A sandblast cabinet has a hollow plastic side door, 3 mm in the wall and 21.5 mm thick at its front edge, and a toggle latch on the front panel that pulls it shut. The latch must not bear on the plastic. The door's front edge is 278 mm high, with rounded corners, and stands 1.5 mm behind the cabinet's front face; its inner face is 5.5 mm outside the cabinet's side. The latch's hook is 19 mm wide, at 147 mm above the door's lower edge. Its claw reaches to 2.5 mm from the plane of the front face and pulls toward the cabinet along a plane 7 mm outside the cabinet's side. The pull peaks at about 150 N. 3,000 a year, in a dusty workshop.

The plastic can carry the latch's pull if it is spread along the edge, so the part is a steel strip almost as long as the door's front edge: 259 mm, kept off the rounded corners.

In section it is a Z. The middle lies on the door's edge and fills the 1.5 mm up to the cabinet's front face. One leg turns back 23 mm over the door's outer face, where three blind rivets hold it. The other turns forward as a lip, 11 mm high, and the hook's claw pulls on its outer side.

With the pull at the lip's very tip, the lever to the middle of the flat sheet is 11.8 mm: 150 N × 11.8 mm spread over 42 mm of 1.5 mm sheet gives 112 MPa, under the steel's 140. Thinner sheet, 1.2 mm, would reach about 175.

It is laser cut and folded, with no tool of its own, and zinc plated, since a hook sliding on the lip would scrape paint off.

The part in FreeCAD (millimetres):

```python
"""Door liner.

x runs outward from the cabinet's middle, with the cabinet's side at 430;
y runs up from the ground, with the door's lower edge at 910;
z runs forward from the cabinet's front face.
"""

from math import cos, radians, sin

import FreeCAD as App
import Part
from FreeCAD import Vector

HEAVY = 1.5
HALF_D = 280
DOOR_IN = 435.5
DOOR_OUT = 457
LINER_Z, LINER_LIP, LINER_W, LINER_ROWS = (919, 1178), 11, 23, (929, 1050, 1171)
RIVET_HOLE = 4.2
RIVET_Y = HALF_D - 12


def line(x0, z0, x1, z1):
    """A straight side of the section."""
    y = LINER_Z[0]
    return Part.LineSegment(Vector(x0, y, z0), Vector(x1, y, z1)).toShape()


def bend(x, z, r, start, end):
    """An arc of the section about (x, z), between two angles from +x toward +z."""
    points = [
        Vector(x + r * cos(radians(k)), LINER_Z[0], z + r * sin(radians(k)))
        for k in (start, (start + end) / 2, end)
    ]
    return Part.Arc(*points).toShape()


x0, x1 = DOOR_IN + 2 * HEAVY, DOOR_OUT - HEAVY  # the flat between the bends
outer = DOOR_OUT + HEAVY
section = Part.Wire([
    line(DOOR_IN, LINER_LIP, DOOR_IN, HEAVY),  # the lip that the latch pulls on
    bend(x0, HEAVY, 2 * HEAVY, 180, 270),
    line(x0, -HEAVY, x1, -HEAVY),
    bend(x1, -2 * HEAVY, HEAVY, 90, 0),
    line(DOOR_OUT, -2 * HEAVY, DOOR_OUT, -LINER_W),
    line(DOOR_OUT, -LINER_W, outer, -LINER_W),
    line(outer, -LINER_W, outer, -2 * HEAVY),
    bend(x1, -2 * HEAVY, 2 * HEAVY, 0, 90),
    line(x1, 0, x0, 0),
    bend(x0, HEAVY, HEAVY, 270, 180),
    line(DOOR_IN + HEAVY, HEAVY, DOOR_IN + HEAVY, LINER_LIP),
    line(DOOR_IN + HEAVY, LINER_LIP, DOOR_IN, LINER_LIP),
])
liner = Part.Face(section).extrude(Vector(0, LINER_Z[1] - LINER_Z[0], 0))

# round the free corners of both flanges
corners = [
    e for e in liner.Edges
    if abs(e.Length - HEAVY) < 1e-4
    and min(abs(e.CenterOfMass.z - LINER_LIP), abs(e.CenterOfMass.z + LINER_W)) < 1e-4
]
liner = liner.makeFillet(2, corners)

# rivet holes through the wide flange
holes = [
    Part.makeCylinder((RIVET_HOLE + 0.1) / 2, 16, Vector(outer - 8, y, RIVET_Y - HALF_D), Vector(1, 0, 0))
    for y in LINER_ROWS
]
liner = liner.cut(holes)

result = liner
Part.show(result)
```
